Two parallel side plates, each 2.5 mm thick, form the carriage of a camera gimbal and must stay 36 mm apart. Your part holds that distance at the points where the weight comes in.

On the outside of each plate a small ball bearing sits on an M3 screw, in line with your part at both ends. The screw passes the plate and reaches 8.2 mm beyond its inner face. Each bearing carries up to 21 N sideways, its middle 3.3 mm outside the plate. An 8 mm post stands parallel, 13.6 mm away between centres, so there is 9 mm free round the axis. The bearings must stay in line with each other. Two per gimbal, 200 a year.

A round post tapped at both ends does two jobs: its length sets the gap, and its threads hold the bearing screws. Turned from 6061 rod, both threads lie on one axis, which keeps the bearings in line.

The length is 36 mm. The diameter is 6 mm, which leaves 1.5 mm of metal round an M3 thread and gives the plate a flat shoulder to be clamped on. It lies well inside the 9 mm of room.

Each thread is 9 mm deep, so the 8.2 mm of screw enters fully without reaching the end. With run-out and drill point the holes end about 11 mm in, and the middle stays solid. The outer edges are chamfered by 0.3 mm so that no burr there tilts the post on its plate. The mouths of the threads are drawn sharp, though, and tapping raises a burr there too: both must be countersunk to 3.3 mm across.

CAD program (FreeCAD, mm):

```python
"""Carriage spacer."""

import FreeCAD as App
import Part
from FreeCAD import Vector

POST_D = 6
POST_THREAD = 9
CARRIAGE_GAP = 36


def tapped(depth, d=3, pitch=0.5):
    """The room of a blind tapped hole below z = 0: thread, run-out and drill point."""
    core, end = (d - pitch) / 2, depth + 3 * pitch
    tip = 0.6 * core
    thread_room = Part.makeCylinder(d / 2, depth, Vector(0, 0, -depth))
    run_out = Part.makeCylinder(core, end - depth, Vector(0, 0, -end))
    drill_point = Part.makeCone(0, core, tip, Vector(0, 0, -end - tip))
    return thread_room.multiFuse([run_out, drill_point]).removeSplitter()


length = CARRIAGE_GAP
d = POST_D
thread = (POST_THREAD, 3, 0.5)

bar = Part.makeCylinder(d / 2, length)
bar = bar.makeChamfer(0.3, [e for e in bar.Edges if isinstance(e.Curve, Part.Circle)])

room = tapped(*thread)
bar = bar.cut(room.translated(Vector(0, 0, length)))
bar = bar.cut(room.rotated(Vector(0, 0, 0), Vector(1, 0, 0), 180))

result = bar
Part.show(result)
```
